An encoder board sits in a closed room at the back of a robot joint's drive. Its socket passes out through a window in the room's lid, and brake dust must not get in beside it. Design the seal round the socket.

The window is 7.5 x 14.5 mm with 1.6 mm corners. Lid and board face each other 1.9 mm apart, both flat there. The window's centre lies 6.5 mm from the board's outer edge, measured along the short side of the window.

The seal goes into the lid before the lid is closed blind over the board, so it must stay put by itself. It must not press hard on the board, which stands on two small posts. Nothing moves after assembly. Fifteen joints to a robot and 300 robots make 4,500 a year.

A solid rubber ring would need a close gap or would push on the board. Soft closed-cell foam fills the gap with little force. I take it 3 mm thick, so closing the lid to 1.9 mm squeezes it by 37%. That also covers the tolerances of lid, posts and board.

The ring is 2.5 mm wide all round, which makes it 12.5 x 19.5 mm outside. Half of 12.5 is 6.25 mm, so it just stays on the board, whose edge is 6.5 mm away. The inner edge follows the window, and the outer corners are rounded by 4.1 mm so that the width stays even.

The foam is self-adhesive and is stuck into the lid, so it cannot shift while the lid goes on. At 4,500 a year a steel-rule die cuts it in one stroke.

The part in CadQuery (millimetres):

```python
"""Socket gasket. Self-adhesive closed-cell foam round the encoder's socket, squeezed by 37% between the cap and the board."""

import cadquery as cq

SOCKET_WINDOW = (7.5, 14.5, 1.6)
SOCKET_GASKET = 3
SOCKET_GASKET_WIDE = 2.5

long, wide, radius = SOCKET_WINDOW

window = cq.Workplane("XY").rect(long, wide).extrude(SOCKET_GASKET).edges("|Z").fillet(radius)

result = (
    cq.Workplane("XY")
    .rect(long + 2 * SOCKET_GASKET_WIDE, wide + 2 * SOCKET_GASKET_WIDE)
    .extrude(SOCKET_GASKET)
    .edges("|Z")
    .fillet(radius + SOCKET_GASKET_WIDE)
    .cut(window)
)
```
